A walking robot's knee is worked from a drive in the thigh: this link joins the drive's crank to a lever on the shin.

- Two parallel pins, 136.5 mm apart, each with a journal of 12 mm. They run in plain bushes 12 × 14 × 10.
- Each pin stands in a fork whose slot is 10.4 mm wide. The fork's bridge begins 12.5 mm from the pin's centre.
- The link swings through 135° on either pin.
- Pull: up to 14.5 kN, at both ends of the knee's travel, repeated with hard steps. The robot's weight hangs on it, so it must not crack.
- Dry and dusty; no lubrication.
- 40 a year.

Under 14.5 kN the eyes decide. The fork's bridge allows a radius of less than 12.5 mm; I take 10.5, which leaves 2 mm free. Round a 14 mm bush seat that gives walls of 3.5 mm, and 14,500 / (2 × 3.5 × 10) = 207 MPa. At the edge of a hole the peak is about three times that, some 600 MPa, which is beyond the yield of strong aluminium. So the link is 42CrMo4 steel, from bar that is already quenched and tempered and yields at 750 MPa or more. Annealed, the same steel yields at about 400 MPa, and would fail here too.

It is 10 mm thick, for 0.2 mm of play on either side in the slot. Between the eyes it narrows to a shank of 9 × 10 mm. At 161 MPa this is still less loaded than the eyes, so more width would only add mass. Arcs of 20 mm radius lead from the eyes into it.

The outline is milled from bar. Both seats are reamed in the same set-up, which keeps them parallel and at their distance. The steel is blackened against rust.

The model, in build123d:

```python
"""Knee link. Of steel, with a slim shank: the robot's weight pulls on it."""

import math
from build123d import *

X, Y, Z = Vector(1, 0, 0), Vector(0, 1, 0), Vector(0, 0, 1)
LOWER_THIGH = 202
LEAD_IN = 0.4
KNEE_LINK_W = 10
KNEE_EYE = 10.5
KNEE_JOURNAL = 12
KNEE_DRIVE = (12, 39, -66)


def polar(radius, angle):
    return radius * math.cos(math.radians(angle)), radius * math.sin(math.radians(angle))


def turned(*corners):
    """The half section (radius, z) of a round piece; a third number chamfers that corner."""
    points = []
    for k, (r, z, *edge) in enumerate(corners):
        here = Vector(r, 0, z)
        neighbours = (corners[k - 1], corners[(k + 1) % len(corners)])
        points += [here + (Vector(n[0], 0, n[1]) - here).normalized() * edge[0] for n in neighbours] if edge else [here]
    return Face(Wire.make_polygon(points))


def belt(*circles):
    """The outline that runs anticlockwise round circles (u, v, r): outside them, or inside where r is negative; r = 0 is a corner."""
    normals, edges = [], []
    for (u, v, r), (s, t, q) in zip(circles, circles[1:] + circles[:1]):
        normals.append(math.degrees(math.atan2(t - v, s - u) - math.acos((r - q) / math.hypot(s - u, t - v))))
    on = lambda c, angle: Vector(c[0], c[1]) + Vector(*polar(c[2], angle))
    for k, c in enumerate(circles):
        start, end = normals[k - 1], normals[k]
        sweep = (end - start) % 360 if c[2] > 0 else -((start - end) % 360)
        edges += [Edge.make_three_point_arc(on(c, start), on(c, start + sweep / 2), on(c, end))] if c[2] else []
        edges.append(Edge.make_line(on(c, end), on(circles[(k + 1) % len(circles)], end)))
    return Face(Wire(edges))


def laid(axis, level, sketch):
    """A sketch across an axis: its u and v are y and z across X, x and z across Y, x and y across Z."""
    return Pos(axis * level) * ((Plane.YZ if axis == X else Plane.XZ if axis == Y else Plane.XY) * sketch)


def along(axis, a, b, sketch, mode=Mode.ADD):
    """Extrudes a sketch from a to b."""
    extrude(laid(axis, a, sketch), amount=b - a, dir=axis, mode=mode)


def bored(d, depth):
    """A seat from z = 0 down, with its lead-in."""
    return Solid.revolve(turned((0, 0), (d / 2 + LEAD_IN, 0), (d / 2, -LEAD_IN), (d / 2, -depth), (0, -depth)), 360, Axis.Z)


def cut(tool, places=(Pos(),)):
    """Takes a tool body, or a list of them, out of the part that is being built, once at each place."""
    add([place * body for place in places for body in (tool if isinstance(tool, list) else [tool])], mode=Mode.SUBTRACT)


def knee_link_length():
    return math.hypot(KNEE_DRIVE[0], LOWER_THIGH + KNEE_DRIVE[2])


length = knee_link_length()
with BuildPart() as part:
    along(Z, 0, KNEE_LINK_W, belt((0, 0, KNEE_EYE), (22, -24.5, -20), (length - 22, -24.5, -20), (length, 0, KNEE_EYE), (length - 22, 24.5, -20), (22, 24.5, -20)))
    cut(bored(KNEE_JOURNAL + 2, KNEE_LINK_W), [Pos(x, 0, KNEE_LINK_W) for x in (0, length)])

result = part.part
```
